Crews keep several remote arms and must tell them apart from across a room. Each arm stands on a painted steel column, 101.6 mm outside diameter. Please design a plain round field for the set's number, at least 120 mm across when laid flat, that lies close against the column.

Heights are from the floor. The field's centre is at 712 mm. The column's gussets end at 158 mm, and a cable tie goes round it at 865 mm. Two 10 mm cables hang down one side and take up about 25° of the round; the rest is free. Nothing may stand out more than 2 mm, or the cables will catch on it.

It carries no load, but is wiped down often. Indoors and dry. Two a year.

The field only has to lie flat on a curve and stay there, so this is a thin sheet disc, rolled and bonded.

I take brass C260, 0.61 mm thick. It rolls easily: at a radius of 51 mm the outer skin stretches 0.3 / 51 = 0.6%. It also doesn't rust at its cut edge when wiping wears the paint, as steel sheet would. At 0.61 mm it stands well inside the 2 mm allowed.

The disc is laser cut at 142 mm diameter and then rolled to the column's own radius of 50.8 mm. The bond therefore only holds it in place and doesn't have to bend it. Rolled, it covers about 160° of the column, which leaves the cables their side. From the front it looks like an upright oval; laid flat it is round, as asked.

There are no screw holes, so the column stays whole.

CAD program (CadQuery, mm):

```python
"""Column plate. A round plate rolled to the column, about z, facing +x. z = 0 is its centre, 712 mm above the floor."""

import math
import cadquery as cq

COLUMN_D = 101.6
PLAQUE_D = 142
PLAQUE_T = 0.61


def polar(r, angle):
    return r * math.cos(math.radians(angle)), r * math.sin(math.radians(angle))


r, slices = COLUMN_D / 2, []
for k in range(-14, 15):
    along, high = polar(PLAQUE_D / 2, 90 - 6.2 * k)
    turn = cq.Location((0, 0, 0), (0, 0, 1), math.degrees(along / (r + PLAQUE_T / 2)))
    corners = [(r, 0, -high), (r + PLAQUE_T, 0, -high), (r + PLAQUE_T, 0, high), (r, 0, high)]
    slices.append(cq.Wire.makePolygon([cq.Vector(*p) for p in corners], close=True).moved(turn))
plate = cq.Solid.makeLoft(slices)

result = cq.Workplane(obj=plate)
```
